Between an arm's root block and the head that carries a kettle lid runs a tube, which holds the head and leads a 5 mm cable with a 15 mm plug through to its motor. With the block's inboard face as datum, the block is 35 mm long and has a 30 mm bore right through; the head's mounting face is at 192 mm, on a plate 5 mm thick with a 26.2 mm centre hole and four M5 screws on a 38 mm circle, put in from the head's side. The head and lid weigh at most 7.5 kg, centred at 262 mm, and a stuck lid can bring 245 N there; steam rises all round, and 60 tubes are needed a year.

The worst place is where the tube leaves the block, 227 mm from the load: 245 × 0.227 = 56 N m. The section there, 30 mm outside and 20 mm inside, takes that at 26 MPa, low for 6061. The 20 mm bore also passes the 15 mm plug.

I turn it in one piece from thick tube, so there is no weld to soften the alloy next to the flange, and anodise it against the steam.

The first 35 mm is a 30.06 mm spigot, a press fit in the block, and its shoulder sets the length. At the other end a flange of 48 × 12 mm is tapped M5 right through, so a 16 mm screw gets 11 mm of thread. A 26 mm pilot, 3 mm long, centres the head, and the screws only clamp.

The part in FreeCAD (millimetres):

```python
"""Lid arm tube."""

import FreeCAD as App
import Part
from FreeCAD import Vector
from math import cos, hypot, radians, sin

Z = Vector(0, 0, 1)
PRESS = 0.06
FRONT_X = 500
MODULE = 2.5
WHEEL_TEETH = 25
WORM_D = 27.5
HINGE_X = (WORM_D + MODULE * WHEEL_TEETH) / 2
BLOCK_L = 35
TUBE_D = 32
TUBE_SPIGOT = 30
LID_TURRET = (75, 140)
LID_REACH = round(hypot(FRONT_X - LID_TURRET[0], LID_TURRET[1]) - HINGE_X)
ARM_BLOCK = 140
ARM_FLANGE = (48, 12)
ARM_PCD = 38
ARM_PILOT = 26
ARM_BORE = 20
BOX = (130, 100, 50)
BOX_REAR_T = 5


def circle_of(count, pcd, start=0):
    return [(pcd / 2 * cos(radians(start + 360 * k / count)), pcd / 2 * sin(radians(start + 360 * k / count))) for k in range(count)]


def turned(*corners):
    """The half section of a round piece through (radius, z), or (radius, z, chamfer)."""
    spots = [Vector(c[0], 0, c[1]) for c in corners]
    points = []
    for k, c in enumerate(corners):
        if len(c) == 3:
            for end in (spots[k - 1], spots[(k + 1) % len(spots)]):
                points.append(spots[k] + (end - spots[k]).normalize() * c[2])
        else:
            points.append(spots[k])
    return Part.Face(Part.makePolygon(points + points[:1]))


def make_arm_tube(reach):
    face, r, spigot, flange = reach - BOX[0] / 2 - BOX_REAR_T - ARM_BLOCK, TUBE_D / 2, (TUBE_SPIGOT + PRESS) / 2, ARM_FLANGE[0] / 2
    section = turned((ARM_BORE / 2, 0), (spigot, 0, 0.5), (spigot, BLOCK_L), (r, BLOCK_L), (r, face - ARM_FLANGE[1]), (flange, face - ARM_FLANGE[1], 1), (flange, face, 0.5),
                     (ARM_PILOT / 2, face), (ARM_PILOT / 2, face + 3, 0.5), (ARM_BORE / 2, face + 3))
    tube = section.revolve(Vector(0, 0, 0), Z, 360)
    holes = [Part.makeCylinder(5 / 2, ARM_FLANGE[1], Vector(x, y, face - ARM_FLANGE[1])) for x, y in circle_of(4, ARM_PCD, 45)]
    return tube.cut(holes)


result = make_arm_tube(LID_REACH)
Part.show(result)
```
